The underside of a toddler's prosthetic forearm is a separate shell, and it ties hand, upper shell and socket together. Distances are from the wrist seam (x) and the forearm's axis.

1. Outside: a cone, 36 mm across at x = 0 and 54 mm at x = 56. The shell reaches up to 5 mm below the axis.
2. The upper shell is bonded on. From x = 9 to 37 it has a tongue 0.85 mm thick that hangs 2.5 mm below the joint, on the inside.
3. The hand's spigot, 31.7 mm across and 6 mm deep, is bonded in, and the hand must not be fitted turned. The spigot has an open slot 3.3 mm wide at its lowest point.
4. A manifold disc 44.4 mm across stops at x = 40. It has a notch 9.3 mm wide at the bottom, to set its angle.
5. The socket's spigot fills x = 43 to 56. A groove runs along its bottom, from its front end to x = 55.65; it is 9.3 mm wide at its floor, 21.55 mm from the axis, and 1 mm wider for each millimetre outward. Two M3 x 8 countersunk screws hold it: one from above at x = 47, through the upper shell, and one from below at x = 50, through this one. The lower screw takes up to 78 N along the arm in a straight pull, and about 230 N when the fingertips are pulled upward. Its insert's face is 21.55 mm from the axis. A 90 N pull on the fingertips, 65 mm ahead of the wrist, can come from any side.
6. Baths and sand; 40 a year.

The shell asks for several small keys inside a thin cone. Sintered PA12 gives them in one piece with no draft and no tool.

With a 2 mm wall, the bore at the wrist leaves 0.15 mm of glue round the hand's spigot. A key 3 mm wide and 1.2 mm high enters the slot and sets the hand's angle.

At the back one lug, 9 mm wide at its inner face and flared toward the wall like the groove, does two jobs. It runs forward past x = 40 into the manifold's notch and clocks the disc, and it carries the socket's screw. The head sits 25.4 mm from the axis, about 0.6 mm under the surface, so a child's fingers find no edge to turn. An upward pull of 90 N on the fingertips tips the forearm about the top of its back seam, 121 mm behind them and 48 mm above the screw: 90 x 121 / 48 is about 230 N. Head and shank bear on some 14 mm² of the lug, at 16 MPa, a third of sintered PA12's strength. A shoulder 1 mm high stops the disc.

Along the joint the shell keeps a 1 mm outer leaf over the upper shell's tongue, with 0.15 mm for glue. The lap gives the bond a face as well as an edge. It is to be tested with the 90 N pull.

CAD program (CadQuery, mm):

```python
"""Lower forearm."""

import cadquery as cq

WALL = 2
LAP_SKIN = 1.0  # the outer leaf of a half lap
LAP = 2.5
GLUE = 0.15
SEAM_BEVEL = 0.3
LEAD_IN = 0.5
KEY_W, KEY_H = 3, 1.2  # clocks the hand in the forearm
WRIST_R, FOREARM_R, FOREARM_L = 18, 27, 56
SPLIT_Z = -5
WRIST_SPIGOT_L = 6
SOCKET_SPIGOT_L = 13
SHOULDER_W, SHOULDER_H = 1.5, 1
FIXING_X, FIXING_HEAD, FIXING_SEAT, FIXING_WIDTH = 50, 25.4, 21.7, 9
SOCKET_SCREW_L = 8
SOCKET_SCREW_HEAD_D = 6.72
SOCKET_SCREW_HOLE = 3.2
SEAT_L = 3


def forearm_r(x):
    return WRIST_R + (FOREARM_R - WRIST_R) * x / FOREARM_L


SPIGOT_X = FOREARM_L - SOCKET_SPIGOT_L
SEAT_X = SPIGOT_X - SEAT_L
LAP_OUT, LAP_IN = LAP_SKIN, LAP_SKIN + GLUE
RIB_ROOT = LAP_IN + 0.3  # how far under the outside the lug begins


def turned(points, plane="XY"):
    """The outline (x, r), revolved about the plane's x axis."""
    return cq.Workplane(plane).polyline(points).close().revolve(360, (0, 0), (1, 0))


def block(x, y, z):
    return (
        cq.Workplane("XY")
        .box(x[1] - x[0], y[1] - y[0], z[1] - z[0], centered=False)
        .translate((x[0], y[0], z[0]))
    )


def cone(inset, x0=-1, x1=FOREARM_L + 1):
    return turned([(x0, 0), (x0, forearm_r(x0) - inset), (x1, forearm_r(x1) - inset), (x1, 0)])


def wrist_key():
    bore = WRIST_R - WALL
    return block((LEAD_IN, WRIST_SPIGOT_L), (-KEY_W / 2, KEY_W / 2), (-bore - 0.5, KEY_H - bore))


def lug(start):
    """The forearm's lug under a socket screw; it also keys manifold and socket.

    A bar along the forearm that widens from its foot toward the wall.
    """
    half, rise = FIXING_WIDTH / 2, 12
    return (
        cq.Workplane("YZ", origin=(start, 0, 0))
        .polyline([
            (-half, -FIXING_SEAT),
            (-half - rise / 2, -FIXING_SEAT - rise),
            (half + rise / 2, -FIXING_SEAT - rise),
            (half, -FIXING_SEAT),
        ])
        .close()
        .extrude(FOREARM_L - LEAD_IN - start)
    )


def screw_hole():
    head, shank = SOCKET_SCREW_HEAD_D / 2, SOCKET_SCREW_HOLE / 2
    plane = cq.Plane(origin=(FIXING_X, 0, -FIXING_HEAD), xDir=(0, 0, -1), normal=(1, 0, 0))
    return turned([
        (-SOCKET_SCREW_L, 0), (-SOCKET_SCREW_L, shank), (shank - head, shank),
        (0, head), (2 * WALL, head), (2 * WALL, 0)], plane)


def forearm_tube():
    bore, inner = WRIST_R - WALL, lambda x: forearm_r(x) - WALL
    return turned([
        (0, bore + LEAD_IN), (0, WRIST_R - SEAM_BEVEL), (SEAM_BEVEL, forearm_r(SEAM_BEVEL)),
        (FOREARM_L - SEAM_BEVEL, forearm_r(FOREARM_L - SEAM_BEVEL)), (FOREARM_L, FOREARM_R - SEAM_BEVEL), (FOREARM_L, inner(FOREARM_L)),
        (SEAT_X, inner(SEAT_X)), (SEAT_X, inner(SEAT_X) - SHOULDER_H), (SEAT_X - SHOULDER_W, inner(SEAT_X) - SHOULDER_H), (SEAT_X - SHOULDER_W, inner(SEAT_X - SHOULDER_W)),
        (WRIST_SPIGOT_L + 2, inner(WRIST_SPIGOT_L + 2)), (WRIST_SPIGOT_L, bore), (LEAD_IN, bore)])


def forearm_lap(grow=0):
    return block((WRIST_SPIGOT_L + 3 - grow, SEAT_X - 3 + grow), (-30, 30), (SPLIT_Z - LAP - grow, SPLIT_Z + 1))


rebate = cone(LAP_OUT).intersect(forearm_lap(GLUE))
lower_half = block((-1, FOREARM_L + 1), (-30, 30), (-30, SPLIT_Z - GLUE / 2))
shell = (
    forearm_tube()
    .intersect(lower_half)
    .cut(rebate)
    .union(wrist_key())
    .union(lug(SEAT_X - SHOULDER_W / 2).intersect(cone(RIB_ROOT)))
    .cut(screw_hole())
)

result = shell
```
